Needed: insulation between a motor's coils and the iron of its winding slots, 120,000 pieces a year.

Each slot lies between two poles, 8 mm wide with parallel sides, whose centrelines are 30° apart. Measured from the motor's axis, the backs of the pole shoes lie at 34 mm and the slot floor at 47.3 mm, with 1 mm corner radii. The mouth toward the bore is 3 mm wide, and a 2.1 mm needle winds through it. A 6 mm wide strip closes the mouth afterwards, resting on your part.

The stack is 145 mm long. Beyond each end there are 2.7 mm before the plastic crowns that carry the wire. The winding runs from 310 V and is tested at 1,500 V to the iron. It is varnished and baked once wound.

The wire must never see bare iron, either in the slot or where it leaves it. I use polyester film 0.5 mm thick, drawn through a hot former to the slot's section and cut to length. The same section runs the whole way, so one former is all the tooling.

It follows both pole flanks, the floor and the 1 mm corners, then turns in 3.2 mm behind each shoe. The two lips stop about 3.7 mm apart. That keeps them clear of the 3 mm mouth and the needle, yet the 6 mm closing strip still laps each lip by about 1 mm.

Length is 150 mm. It stands 2.5 mm out of each end for creepage, and stays 0.2 mm short of the crowns.

The part in FreeCAD (millimetres):

```python
"""Slot liner."""

import math

import FreeCAD as App
import Part
from FreeCAD import Vector

STACK_L = 145
POLES = 12
POLE_W = 8
HALF_POLE = 180 / POLES
SHOE_X = 34
SLOT_BOTTOM = 47.3
SLOT_R = 1
LINER_T, LINER_LIP = 0.5, 3.2
LINER_CUFF = 2.5  # creepage past each end of the stack
LINER_L = STACK_L + 2 * LINER_CUFF


def lean(depth, angle):
    """How far a line that slopes by angle moves sideways over depth; here the slope is that between pole and slot."""
    return depth * math.tan(math.radians(angle))


def rounded_polygon(corners):
    """A face through corners (u, v) or (u, v, radius)."""
    points = [Vector(corner[0], corner[1], 0) for corner in corners]
    pieces = []
    for i, corner in enumerate(corners):
        point = points[i]
        if len(corner) == 2:
            pieces.append([point])
            continue
        radius = corner[2]
        back = (points[i - 1] - point).normalize()
        ahead = (points[(i + 1) % len(points)] - point).normalize()
        half = back.getAngle(ahead) / 2
        inward = (back + ahead).normalize()
        trim = radius / math.tan(half)
        middle = point + inward * (radius / math.sin(half) - radius)
        pieces.append([point + back * trim, middle, point + ahead * trim])

    edges = []
    for i, piece in enumerate(pieces):
        edges.append(Part.LineSegment(pieces[i - 1][-1], piece[0]).toShape())
        if len(piece) == 3:
            edges.append(Part.Arc(*piece).toShape())
    return Part.Face(Part.Wire(edges))


def about_slot(corners):
    """Corners beside a pole on X, turned so that the slot lies on X, and mirrored to its other side."""
    turn = App.Rotation(Vector(0, 0, 1), -HALF_POLE)
    side = []
    for x, y, *radius in corners:
        point = turn.multVec(Vector(x, y, 0))
        side.append((point.x, point.y, *radius))
    return side, [(u, -v, *radius) for u, v, *radius in reversed(side)]


def slot_wall(inset, lip):
    """A winding slot's wall from shoe to shoe, inset from the iron; lip is its reach behind each shoe."""
    flank, radius = POLE_W / 2 + inset, SLOT_R - inset
    root = (SLOT_BOTTOM - inset) / math.cos(math.radians(HALF_POLE)) - lean(flank, HALF_POLE)
    near, far = about_slot([(SHOE_X + inset, POLE_W / 2 + lip), (SHOE_X + inset, flank, radius), (root, flank, radius)])
    return near + far


fold = rounded_polygon([*slot_wall(0, LINER_LIP), *reversed(slot_wall(LINER_T, LINER_LIP))])
liner = fold.extrude(Vector(0, 0, LINER_L))

result = liner
Part.show(result)
```
